- Carries the rotor of a 400 W servo motor and drives the machine, at up to 6,000 rpm.
- Positions along the axis from the mounting face, plus into the motor:
  - output end 14 h6, tip at -30, 25 usable by a hub with a 1 mm chamfer; 5 x 5 x 20 key centred at -17.5; M5 thread 12 deep
  - front bearing, 17 bore, 0 to 10, fixed both ways
  - two pressed-on rotor cores, 16 bore, 18.5 to 63.5
  - rear bearing, 10 bore, 67 to 75
  - encoder hub, 8 bore, pressed on from 79 and stopped by the shaft's end at 83, held by an axial M3 screw
- Loads: 250 N radial at mid-key, 68 N axial either way, 4.8 N m peak.
- Output runout 0.02.
- 50,000 a year.

Everything has to press on from one end or the other, so the diameters fall away both ways from a 20 mm shoulder between front bearing and cores. That shoulder stops both. A circlip groove at the mounting face locks the bearing from the front.

I turn it from C45 bought quenched and tempered, which avoids distortion from later hardening. The seats are then ground between 60° centres in both ends, and that holds the runout. Narrow reliefs let the wheel run up to the shoulders.

Strength is not the limit. At the keyway's inner end, 250 N on a 10 mm arm gives 12 MPa of bending, and 4.8 N m gives 10 MPa of shear. The step from 14 to 17 mm has a 0.8 mm radius.

The keyway is 4.98 wide, so the key sits tight under reversing torque. Its floor keeps 1.5 mm of steel over the M5 thread.

CAD program (build123d, mm):

```python
"""Shaft."""

import math
from build123d import *

DRAFT = 1.5
LEAD_IN = 0.4
FRONT_BEARING = (17, 35, 10, 22.8)
REAR_BEARING_AT = 67
SHAFT_D, SHAFT_TIP, COLLAR_AT, COLLAR_R = 13.995, -30, -5, 0.8  # 14 h6
KEY_W = 5
KEY_L = 20
KEY_AT = -17.5
KEYWAY_W = 4.98
KEYWAY_DEPTH = 3
FRONT_JOURNAL, SHOULDER_D, CORE_SEAT, NECK_D, REAR_JOURNAL, HUB_SEAT = 17.005, 20, 16.03, 13, 10.004, 8.02
HUB_SEAT_AT, SHAFT_END = 75.5, 83
CLIP_GROOVE_D, GROOVE_W, RELIEF = 16.2, 1.1, 0.3  # DIN 471 groove
TIP_THREAD, TIP_DRILL, TIP_CENTRE, END_THREAD, END_DRILL, END_CENTRE = 12, 15, 6, 7, 9, 4  # M5 and M3, in 60 degree centres
STACK = 45
STACK_AT = 18.5
STACK_END = STACK_AT + STACK
DOWN = (Align.CENTER, Align.CENTER, Align.MAX)


def lean(height, angle=DRAFT):
    return height * math.tan(math.radians(angle))


def turned(*points):
    """A solid of revolution about Z through points (radius, z)."""
    with BuildPart() as part:
        with BuildSketch(Plane.XZ):
            Polygon(*points, align=None)
        revolve(axis=Axis.Z)
    return part.part


def tapped(size, core, thread, drilled):
    """A blind tapped hole down from z = 0, with the drill's point."""
    return turned((0, 0), (size / 2, 0), (size / 2, -thread), (core / 2, -thread), (core / 2, -drilled), (0, -drilled - lean(core / 2, 20)))


c, boss = LEAD_IN, FRONT_BEARING[2]
out, front, shoulder, core, neck, rear, hub = (d / 2 for d in (SHAFT_D, FRONT_JOURNAL, SHOULDER_D, CORE_SEAT, NECK_D, REAR_JOURNAL, HUB_SEAT))
with BuildPart() as shaft:
    add(turned((0, SHAFT_TIP), (out - c, SHAFT_TIP), (out, SHAFT_TIP + c), (out, COLLAR_AT), (front - c, COLLAR_AT), (front, COLLAR_AT + c), (front, boss), (shoulder, boss), (shoulder, STACK_AT),
               (core, STACK_AT), (core, STACK_END - c), (core - c, STACK_END), (neck, STACK_END), (neck, REAR_BEARING_AT), (rear, REAR_BEARING_AT), (rear, HUB_SEAT_AT - c), (rear - c, HUB_SEAT_AT),
               (hub, HUB_SEAT_AT), (hub, SHAFT_END - c), (hub - c, SHAFT_END), (0, SHAFT_END)))
    fillet(shaft.edges().filter_by(GeomType.CIRCLE).filter_by_position(Axis.Z, COLLAR_AT - 0.01, COLLAR_AT + 0.01).sort_by(SortBy.RADIUS)[0], COLLAR_R)
    # circlip groove, and reliefs for the grinding wheel
    for root, z in ((CLIP_GROOVE_D / 2, -GROOVE_W), (front - RELIEF, boss - GROOVE_W), (core - RELIEF, STACK_AT), (rear - RELIEF, REAR_BEARING_AT)):
        add(turned((root, z), (SHOULDER_D, z), (SHOULDER_D, z + GROOVE_W), (root, z + GROOVE_W)), mode=Mode.SUBTRACT)
    with BuildSketch(Plane.YZ.offset(out - KEYWAY_DEPTH)):
        with Locations((0, KEY_AT)):
            SlotOverall(KEY_L, KEYWAY_W, rotation=90)
    extrude(amount=KEY_W, mode=Mode.SUBTRACT)
    with Locations(Plane.XY.offset(SHAFT_TIP).reverse()):
        add(tapped(5, 4.2, TIP_THREAD, TIP_DRILL), mode=Mode.SUBTRACT)
        Cone(0, TIP_CENTRE / 2, lean(TIP_CENTRE / 2, 60), align=DOWN, mode=Mode.SUBTRACT)
    with Locations((0, 0, SHAFT_END)):
        add(tapped(3, 2.5, END_THREAD, END_DRILL), mode=Mode.SUBTRACT)
        Cone(0, END_CENTRE / 2, lean(END_CENTRE / 2, 60), align=DOWN, mode=Mode.SUBTRACT)

result = shaft.part
```
